Behind a patient's wrist, two sleeves full of 2 mm rope sheaths become one, and a clamp in two halves joins them; this is the upper half, which takes the screw heads. From the middle of the joint plane, x toward the hand, a 13 mm sleeve ends in the rear at y 0, and sleeves of 10 and 12 mm leave the front at y 6.2 and -5.2, all with rubber-bound ends centred on the joint plane. The lower half takes 2.2 x 8 thread-forming screws at (-9, 8.4) and (6, -10.8). The clamp hangs on the sleeves, so it should be small, light and smooth to the touch; 100 a year.

The clamp has to hold three soft sleeves and let the sheaths cross from one to two. I print it in PA12 on its parting face, where it must be flat.

Each mouth is 0.6 mm narrower than its sleeve, so closing the halves squeezes the rubber and holds it without glue. The rear mouth grips 10 mm of length and the front ones 7 mm each. Between them the cavity widens from a circle to a flat oval, so the sheaths fan out without a kink.

The half is 32 mm long and follows the sleeves: narrow at the rear, 27.5 mm wide at the front, over a rounded bead round the front mouth. The screws stand diagonally, one beside the single sleeve and one beside the cavity, clear of the sheaths. Their heads sink to seats 2.5 mm above the joint. The front head's pocket reaches x 8.25, so the front mouths are bored only as deep as they grip, 7 mm, back to x 9. That leaves 0.75 mm of wall there; at 8 mm deep, the pocket would break 0.2 mm into the 12 mm sleeve's mouth. Two 1 mm slits pass through the top.

The model, in CadQuery:

```python
"""Clamp top."""

import cadquery as cq

GREY_SLEEVE_D, BLACK_SLEEVE_D, MAIN_SLEEVE_D = 12, 10, 13
SQUEEZE = 0.6  # by which a grip is narrower than the rubber-bound end of its sleeve
CLAMP_HALF_L = 16
CLAMP_ROWS = [(-CLAMP_HALF_L, -8.6, 10.5, 8.4), (-8, -9, 11, 8.4), (0, -11.5, 9.6, 8.4), (8, -13.6, 11.7, 8.4), (CLAMP_HALF_L, -13.5, 13, 9.6)]  # x, from y, to y, half height
CLAMP_SLITS, CLAMP_SLIT_W = [(7.8, 0.4, 6), (-13, 0.4, 2.6)], 1  # x, y, length
CLAMP_LIP_L, CLAMP_LIP_H = 2.2, 0.5  # the bead round its front mouth
CLAMP_PORTS, CLAMP_SCREWS, CLAMP_SEAT = [(6.2, BLACK_SLEEVE_D), (-5.2, GREY_SLEEVE_D)], [(-9, 8.4), (6, -10.8)], 2.5  # the front screw stands further out, clear of the sheaths


def across(x, y=0):
    """Sketches in y and z; extrudes toward +x."""
    return cq.Workplane("YZ", origin=(x, y, 0))


def rounded(x, y, width, height, r):
    """A wire across x, centred on y."""
    wire = across(x, y).rect(width, height).val()
    return wire.fillet2D(r, wire.Vertices())


def faired(rows):
    """The rows, with one more on a smooth curve between each two."""
    ends = [[2 * a - b for a, b in zip(*pair)] for pair in (rows[:2], rows[:-3:-1])]
    run = [ends[0], *rows, ends[1]]
    between = [[(9 * (b + c) - a - d) / 16 for a, b, c, d in zip(*run[k:k + 4])] for k in range(len(rows) - 1)]
    return [row for pair in zip(rows, between) for row in pair] + [rows[-1]]


sections = [rounded(x, (y0 + y1) / 2, y1 - y0, 2 * z, z - 1.4) for x, y0, y1, z in faired(CLAMP_ROWS)]
half = cq.Workplane(obj=cq.Solid.makeLoft(sections))

_, y0, y1, z = CLAMP_ROWS[-1]
lip_x = CLAMP_HALF_L - CLAMP_LIP_L
lip = (
    across(lip_x)
    .add(rounded(lip_x, (y0 + y1) / 2, y1 - y0 + 2 * CLAMP_LIP_H, 2 * (z + CLAMP_LIP_H), z - 1.4 + CLAMP_LIP_H))
    .toPending()
    .extrude(CLAMP_LIP_L)
    .faces("|X").edges().fillet(0.8 * CLAMP_LIP_H)
)
bosses = cq.Workplane("XY", origin=(0, 0, -7)).pushPoints(CLAMP_SCREWS).circle(3).extrude(12)
half = half.union(lip).union(bosses)

half = half.cut(across(-CLAMP_HALF_L).circle((MAIN_SLEEVE_D - SQUEEZE) / 2).extrude(12))
for y, d in CLAMP_PORTS:
    half = half.cut(across(CLAMP_HALF_L - 7, y).circle((d - SQUEEZE) / 2).extrude(7))  # just to the cavity, clear of the front screw's head
cavity = (
    across(-6).circle(MAIN_SLEEVE_D / 2 + 0.3)
    .workplane(offset=CLAMP_HALF_L - 7 + 6).center(0.6, 0).ellipse(9.6, 6.2)
    .loft()
)
half = half.cut(cavity)
half = half.intersect(cq.Workplane("XY").box(40, 40, 10, centered=(True, True, False)))

for x, y, length in CLAMP_SLITS:
    half = half.cut(cq.Workplane("XY").center(x, y).slot2D(length, CLAMP_SLIT_W, 90).extrude(10))

half = half.cut(cq.Workplane("XY").pushPoints(CLAMP_SCREWS).circle(2.4 / 2).extrude(3))
half = half.cut(cq.Workplane("XY", origin=(0, 0, CLAMP_SEAT)).pushPoints(CLAMP_SCREWS).circle(4.5 / 2).extrude(10))

result = half
```
